A gripper's air piston, 74 g with its magnets, needs a soft stop at the front of its stroke. Datum: the piston's front shoulder.

- Piston: ahead of the shoulder, a neck 17 mm across and 1.6 mm wide, then a stem 18 mm across. The part goes on over the stem.
- Stop face on the housing: a flat ring from 24.4 to 31.5 mm diameter. The cylinder bore is 32 mm.
- Loads: 614 N steady, of which 483 N from air and 131 N from the magnets; a landing at up to about 1.8 m/s when the magnets snatch onto a sheet.
- As the part touches, the magnets are 0.3 mm from a thin wall and must not reach it.
- For release, air comes from inside the 24.4 mm opening. At 3.5 bar the piston needs 151 N to break away.
- Oil and grease, 5 to 60 °C. Two-part mould.
- 3,000 a year.

The stop may give only a fraction of 0.3 mm, so it is a thin washer of hard polyurethane, 95 Shore A, 1.5 mm thick. It is 30.5 mm across and bears on 226 mm² of the stop face: 614/226 = 2.7 MPa. The blow carries 0.5 x 0.074 x 1.8² = 0.12 J; how far that squeezes the washer has to be tested.

The 17 mm bore stretches over the 18 mm stem and snaps into the neck, so no fastener is needed.

Four notches, 3 mm wide, reach in to 22 mm diameter and so open into the air space. Without them the washer could seal on the stop face, and air would press on only 468 mm²: 164 N at 3.5 bar, hardly more than the 151 N needed. With them it reaches all of the bore's 804 mm² but the 226 mm² on which the washer bears: 578 mm², which gives 202 N, enough to break away.

Flat faces and straight notches suit a simple two-part mould.

The part in CadQuery (millimetres):

```python
"""Front damper."""

import cadquery as cq

WASHER_D, WASHER_HOLE, WASHER_T = 30.5, 17, 1.5
NOTCHES, NOTCH_W, NOTCH_ROOT_D = 4, 3, 22

notches = (
    cq.Workplane("XY")
    .polarArray(WASHER_D / 2, 180 / NOTCHES, 360, NOTCHES)
    .slot2D(WASHER_D - NOTCH_ROOT_D, NOTCH_W)
    .extrude(WASHER_T)
)

washer = (
    cq.Workplane("XY")
    .circle(WASHER_D / 2)
    .circle(WASHER_HOLE / 2)
    .extrude(WASHER_T)
    .cut(notches)
)

result = washer
```
